- Keeps a loose stack of square solar cells from sliding off the left or right edge of a flat tray. Each tray needs one on either edge: 600 a year.
- Datum: the point on the floor's upper face where the back wall's inner face meets the floor's side edge.
- Floor: flat rigid PVC foam board, running 180 mm forward from the datum to the open front.
- Back wall: the same board, its inner face square to the floor and the side edge, 15 mm high. The rims should meet flush.
- Cells: nominal edge 17 mm inward of the datum, landing up to 4.25 mm nearer. The stack is 12 mm high.
- A hand may push outward at the rim with 20 N, anywhere along the length. Count on only 30 mm of the foot's length to bear this.
- Cells are 0.17 mm thick and must not wedge underneath.
- Room air, 15 to 40 °C.

Pushing at the front end is the worst case, because the back wall gives no support there. With a rim 15 mm up, 20 N makes 300 N mm at the foot. A strip 10 mm wide brings that to 300 / (30 x 10² / 6) = 0.6 MPa in the cement, against the 2 MPa I allow it, and still leaves 2.75 mm to the worst-placed cell.

I rip the strip from 15 mm rigid PVC foam board, the polymer of both neighbours, so solvent cement joins all three. The board's thickness becomes the height: the rim comes level with a back wall cut from the same sheet, without trimming, and stands 3 mm above the stack.

Sawn to 180 mm, the strip reaches from the back wall to the front edge. Both ends are square, so the same piece fits left or right and the saw needs one stop setting. All edges are left sharp for cementing. A chamfer at the foot would open a groove for a cell, and one at the rim would leave a notch at the corner.

The part in CadQuery (millimetres):

```python
"""Side wall.

The origin is the middle of the foot, with +x toward the back wall and +z up.
The brief's datum is the foot's outer back corner: (90, 5, 0) on the left wall
and (90, -5, 0) on the right one, seen from the open front.
"""

import cadquery as cq

CELL = 156  # square solar cell, trade size
CELL_ROOM = 7  # beside the cell
WALL_T = 10
WALL_H = 15  # the thickness of the board that the strips are ripped from
POCKET_W = CELL + 2 * CELL_ROOM
SIZE = POCKET_W + 2 * WALL_T  # square outline
SIDE_L = SIZE - WALL_T  # the side walls butt against the back wall
length = SIDE_L

wall = cq.Workplane("XY").rect(length, WALL_T).extrude(WALL_H)

result = wall
```
